- A pair of lugs holds the upper eye of the gas spring that folds a truck's standing platform.
- Datum: the eye pin's axis.
- Platform: a steel tread plate, its underside 13 mm from the axis.
- Gas spring: 800 N, pushing almost parallel to the tread. Its eye is 8 mm wide and 15 mm across, and needs 0.5 mm free on each side. Its tube is 18 mm across and starts 14 mm from the axis.
- Pin: 7.96 mm diameter with a 21 mm grip over both lugs.
- A plastic shell covers the place, 21 mm from the axis on the side away from the tread.
- The spring swings as the platform turns 90°.
- 300 a year.

Grip and eye settle the thickness: 21 mm less 9 mm for the eye and its play leaves two lugs of 6 mm.

Each takes 400 N at 13 mm from the tread, or 5.2 N m. A root 22 mm wide has 484 mm³, so the stress is 11 MPa. S235 welds to the tread and needs nothing stronger.

The lug is a laser-cut flat with a straight root. It ends 10 mm beyond the pin's axis, which leaves 11 mm to the shell, and 9 mm radii round the corners. Its sides stand 11 mm from the axis, so the spring's tube stays over 2 mm clear as it swings. The 8 mm hole has 7 mm of metal on each side. It is cut small and reamed to size, since a laser doesn't hold the pin's 0.04 mm of play, and the two lugs are welded on with a pin through both. Lead-ins of 0.6 mm on both faces let the pin start from either side, so both lugs are the same piece.

The model, in OpenSCAD:

```openscad
// Strut head lug.

$fn = 96;

TREAD_X = -25;
TREAD_T = 6;
STRUT_HEAD = [-44, 225];
LEAD_IN = 0.6;

eps = 0.01;

// A bore through the thickness, with both mouths chamfered.
module bore(diameter, thickness) {
    r = diameter / 2;
    h = thickness / 2;
    rotate_extrude()
        polygon([
            [0, -h - eps],
            [r + LEAD_IN + eps, -h - eps],
            [r, -h + LEAD_IN],
            [r, h - LEAD_IN],
            [r + LEAD_IN + eps, h + eps],
            [0, h + eps]
        ]);
}

module strut_lug(reach, width = 22, top = 10, radius = 9, thickness = 6) {
    rotate([90, 0, 0])
        difference() {
            linear_extrude(thickness, center = true)
                hull() {
                    translate([-width / 2, -reach])
                        square([width, 1]);
                    for (side = [-1, 1])
                        translate([side * (width / 2 - radius), top - radius])
                            circle(radius);
                }
            bore(8, thickness);
        }
}

reach = TREAD_X - TREAD_T - STRUT_HEAD[0];

strut_lug(reach);
```
